- A coloured band round the top of a truck's body, which hides the joint between front cover and deck.
- Datum: middle of the band's lower front edge; y rearwards, z up.
- Front brackets: M6 seats at x ±236, y 23.6, z 85, leaning back 12 degrees.
- Side panels: outer faces at x ±385, with M6 threads at y 193, z 93.
- Deck: its lower edge lies 105 above the band's lower edge, in a plane that rises 7 degrees to the rear.
- Front cover: its top edge tucks in behind, up to z 32.
- It comes off whenever the battery does, with the deck in place.
- Loads: knocks and its own weight.
- Indoors.
- 200 a year.

If every wall leans at the same angle to one section plane, the band is a bent strip with no double curve. It can then be cut flat from 4 mm ABS on a router, as a laser would char the edge and give off poisonous fumes, and bent hot over a simple form, which at 200 a year saves a vacuum tool.

The section has a flat front, flanks swept back by 20 degrees, and corners of radius 65. The sides open by 3 degrees toward the rear, so the band pulls off forwards. It is 104 high, which leaves a 1 mm joint under the deck, and reaches back 245, past the side screws.

Four holes of 12 take rubber grommets with steel sleeves. The sleeves carry the screws' force and the rubber lets the plastic expand. At the side screws the band stands 8.3 off the steel panels, so the grommets there have longer collars.

CAD program (CadQuery, mm):

```python
"""Top band. The origin is the brief's datum, but the band is drawn with its lower edge level; on the truck it is tipped 7 degrees, up at the rear."""

import math
import cadquery as cq

FLANK = 20  # the band's flanks sweep back by this angle
CORNER_R = 60
COVER_T = 4
COVER_DRAFT = 3
BAND_Y, BAND_Z, BAND_H, BAND_DEPTH, BAND_HALF, BAND_FLAT = 62, 1135, 104, 245, 396, 258  # the band is a strip of its own, bent hot
BAND_LEAN, BAND_RISE, BAND_WIDEST, BAND_SCREW_X, BAND_SCREW_UP = 12, 7, 145, 236, 88
BAND_SIDE_SCREW = (255, 1228)
COVER_HOLE = 12


def sin(degrees):
    return math.sin(math.radians(degrees))


def cos(degrees):
    return math.cos(math.radians(degrees))


def tan(degrees):
    return math.tan(math.radians(degrees))


def tip(body, degrees):
    """Turn a body about the band's datum, down at the rear."""
    return body.rotate((0, 0, 0), (1, 0, 0), -degrees)


def plan(flat, half, widest, r, rear=430):
    """Section square to the band's walls, in a plane that falls 12 degrees to the rear on the truck: a flat middle, two flanks, round corners, and drafted sides that reach half at y = widest."""
    x1 = (half - (flat * tan(FLANK) + widest) * tan(COVER_DRAFT)) / (1 - tan(FLANK) * tan(COVER_DRAFT))
    x2 = half + (rear - widest) * tan(COVER_DRAFT)
    points = [(flat, 0), (x1, (x1 - flat) * tan(FLANK)), (x2, rear)]
    return (
        cq.Workplane("XY")
        .polyline(points + [(-x, y) for x, y in reversed(points)])
        .close()
        .extrude(260, both=True)
        .edges("|Z").edges(">>Y[1]").fillet(r)
        .edges("|Z and <Y").fillet(100)
    )


def band_strip():
    """A strip of sheet, bent to the housing's section, with its edges square to it."""
    block = cq.Workplane("XY").box(1000, BAND_DEPTH + 50, BAND_H, centered=(True, False, False)).translate((0, -50, 0))
    body = tip(plan(BAND_FLAT, BAND_HALF, BAND_WIDEST, CORNER_R + 5), BAND_RISE + BAND_LEAN).intersect(block)
    skin = body.faces("not (<Z or >Z or >Y)").vals()
    walls = [cq.Solid.makeSolid(face.thicken(-COVER_T).Shells()[0]) for face in skin]
    return cq.Workplane(obj=walls[0].fuse(*walls[1:]).clean())


def band_holes(reach=8):
    """Two in the band's face, then one in each side."""
    front = (
        cq.Workplane("XZ")
        .pushPoints([(-BAND_SCREW_X, BAND_SCREW_UP), (BAND_SCREW_X, BAND_SCREW_UP)])
        .circle(COVER_HOLE / 2)
        .extrude(reach, both=True)
    )
    y, z = BAND_SIDE_SCREW[0] - BAND_Y, BAND_SIDE_SCREW[1] - BAND_Z
    side = BAND_HALF + (y * cos(BAND_LEAN) - z * sin(BAND_LEAN) - BAND_WIDEST) * tan(COVER_DRAFT)
    sides = cq.Workplane("YZ").center(y, z).circle(COVER_HOLE / 2).extrude(side + reach, both=True)
    return tip(front, BAND_RISE + BAND_LEAN), tip(sides, BAND_RISE)


def make_top_band():
    band = band_strip()
    for holes in band_holes():
        band = band.cut(holes)
    return band


result = make_top_band()
```
